- Lifts one corner of a camera drone: up to 20 N at 21,500 rpm, turning clockwise seen from above.
- 7 inches (178 mm) in diameter, 4 inch pitch.
- Datum: the motor's seat, 13 mm across, z up.
- A 5 mm shaft stands up from the seat. Its M5 thread runs from z 5.5 to 15.5, and a flange nut 7.1 mm high, 11.8 mm across, clamps the hub.
- A wide battery may overhang the circle at z 10; nothing may touch it.
- Pilots replace these after crashes; 6,000 a year go into new aircraft.

A twisted blade at this number calls for moulding. I use nylon with 30% glass for stiffness and toughness. One blade weighs about 2 g with its centre at 39 mm, so at full speed it pulls 0.002 x 0.039 x 2,251² = 395 N. At radius 15 the section has some 24 mm², which gives 16 MPa before bending.

Each of the three blades is widest, 17 mm, at radius 38 and ends 4 mm wide. It thins from 3.2 to 0.8 mm, with a round nose and a 0.35 mm trailing edge that still fills.

True pitch would stand the root nearly upright, and at radius 15 it would pass z 10. I cap the angle at 26°, so the highest point is at z 8.9. Bending under thrust eats into that gap and needs a test.

The hub is 7 mm high, so the nut sits wholly on thread. Its bore is 5.05 mm. Three pockets underneath leave walls of 1.3 mm between the blades, 1 mm at their outer corners, but in line with the blades the hub stays some 4 mm thick and may hold small voids.

Above and between the blades the upper mould half forms the hub's wall, which narrows upward by 1°. Under the blades the lower half forms up to 5.4 mm of wall and draws downward, so the same slope would make an undercut of up to 0.09 mm. There the wall narrows by 1° toward the seat instead. This sets it back by 0.24 mm at the seat, where the hub is still 13.0 mm across and covers the motor's 13 mm. The setbacks' flanks lean by at least 3°, so that the mould halves close without rubbing.

The model, in build123d:

```python
"""Clockwise propeller."""

import math
from build123d import *

DRAFT = 1.0
UP = (Align.CENTER, Align.CENTER, Align.MIN)


def tan(degrees):
    return math.tan(math.radians(degrees))


def four(x, y):
    return [(x, y), (-x, y), (-x, -y), (x, -y)]


PROP_R, PROP_PITCH, BLADES, STEEPEST, CAMBER, EDGE_T = 88.9, 102, 3, 26, 0.03, 0.35
HUB_D, HUB_H, HUB_BORE = 13.5, 7, 5.05  # standard 5 mm propeller shaft
HUB_SETBACK = (4.1, 4.45)  # half its width at the blade, just beyond the blade's edges, and at its foot, so that its flanks lean
BLADE = [(4.5, 3.6, 7.2, 3.2, 3.5), (15, 7, 12.5, 2.7, 4.1), (26, 9.6, 15.6, 2.2, 4.7), (38, 11.5, 17, 1.9, 4.8), (50, 11.8, 16.3, 1.6, 4.9),
         (62, 10.8, 14.2, 1.4, 5.1), (73, 8.8, 11.2, 1.2, 5.5), (82, 5.8, 7.8, 1, 5.9), (PROP_R, 2, 4, 0.8, 6.2)]
SHARES = [0, 0.15, 0.35, 0.55, 0.7, 0.82, 0.92, 0.98, 1]  # stations along a blade's chord


def oblong(w, h, r=0.0, x=0.0, y=0.0):
    return [(x + dx, y + dy, r) for dx, dy in four(w / 2, h / 2)]


def outline(corners, inset=0.0, z=0.0):
    """The face inside the rounded corners, drawn in by inset, at height z."""
    if sum(a[0] * b[1] - b[0] * a[1] for a, b in zip(corners, corners[1:] + corners[:1])) < 0:
        corners = corners[::-1]
    points, ends, edges = [Vector(x, y, z) for x, y, _ in corners], [], []
    for k, (*_, r) in enumerate(corners):
        come, go = (points[k] - points[k - 1]).normalized(), (points[(k + 1) % len(points)] - points[k]).normalized()
        turn = math.atan2(come.cross(go).Z, come.dot(go))
        corner = points[k] + Vector(0, 0, 1).cross(come + go) * (inset / (1 + come.dot(go)))
        reach = r and max(r - inset * math.copysign(1, turn), 0.3 * r) * abs(math.tan(turn / 2))
        ends.append((corner - come * reach, come, corner + go * reach))
    for (start, come, end), following in zip(ends, ends[1:] + ends[:1]):
        if (end - start).length > 1e-6:
            edges.append(Edge.make_tangent_arc(start, come, end))
        edges.append(Edge.make_line(end, following[0]))
    return Face(Wire(edges))


def stepped(corners, *levels):
    """A solid through levels (z, inset) of one outline: drafted walls, bevels and steps."""
    return Solid.make_loft([outline(corners, inset, z).outer_wire() for z, inset in levels], ruled=True)


def drafted(corners, z0, z1, draft=DRAFT, inset=0.0):
    """A wall or pad that has its size at z0 and narrows toward z1."""
    return stepped(corners, (z0, inset), (z1, inset + abs(z1 - z0) * tan(draft)))


def turned(profile):
    """A profile of (radius, z), revolved about z."""
    return Solid.revolve(Face(Wire.make_polygon([(r, 0, z) for r, z in profile])), 360, Axis.Z)


def post(d, z0, z1, draft=DRAFT):
    """A round boss or core pin that has its size at z0 and narrows toward z1."""
    return turned([(0, z0), (d / 2, z0), (d / 2 - abs(z1 - z0) * tan(draft), z1), (0, z1)])


def blade_line(row, sense, share, side):
    """A point of a blade section: share 0 at the trailing edge, 1 at the leading; side 1 the back, -1 the face, 0 midway.
    The thickness runs as in the four-digit NACA sections, from a round nose to a thin trailing edge."""
    r, lead, width, thick, middle = row
    rise, aft = width * min(PROP_PITCH / (2 * math.pi * r), tan(STEEPEST)), 1 - share
    fullness = 2.969 * math.sqrt(aft) - 1.26 * aft - 3.516 * aft ** 2 + 2.843 * aft ** 3 - 1.036 * aft ** 4
    z = middle + rise * (share - 0.5) + CAMBER * width * 4 * share * aft + side * ((thick - 0.3 * EDGE_T) * fullness + EDGE_T * aft) / 2
    return Vector(r, sense * (lead - width * aft), z)


def blade_section(row, sense):
    back, face = ([blade_line(row, sense, share, side) for share in SHARES] for side in (1, -1))
    steps = [1 - math.sqrt(1 - share) for share in SHARES]
    flanks = [Edge.make_spline(points, [(points[1] - points[0]) / steps[1], Vector(0, 0, -side * 1.5 * row[3])], parameters=steps, scale=False)
              for points, side in ((back, 1), (face, -1))]
    return Face(Wire([*flanks, Edge.make_line(face[0], back[0])]))


def propeller_blade(sense):
    with BuildPart() as blade:
        loft([blade_section(row, sense) for row in BLADE])
    return blade.part


def hub_setback(sense):
    """What the hub's wall lacks under a blade, up to the root's chord. The lower mould half forms the wall there, so it narrows toward the seat."""
    (top, foot), (r, *_, middle) = HUB_SETBACK, BLADE[0]
    rise = top * tan(STEEPEST)
    profile = [(r, sense * y, z) for y, z in ((top, middle + rise), (foot, -1), (-foot, -1), (-top, middle - rise))]
    return Solid.extrude(Face(Wire.make_polygon(profile)), (HUB_D / 2, 0, 0)) - post(HUB_D - 2 * HUB_H * tan(DRAFT), HUB_H, -2)


sense = -1

with BuildPart() as prop:
    add(post(HUB_D, 0, HUB_H))
    with PolarLocations(0, BLADES):
        add(hub_setback(sense), mode=Mode.SUBTRACT)
        add(propeller_blade(sense))
    Cylinder(HUB_BORE / 2, HUB_H, align=UP, mode=Mode.SUBTRACT)
    with PolarLocations(4.6, BLADES, 180 / BLADES):  # core-outs under the hub
        add(drafted(oblong(1.6, 3.6, 0.7), 0, HUB_H - 2.5), mode=Mode.SUBTRACT)

result = prop.part
```
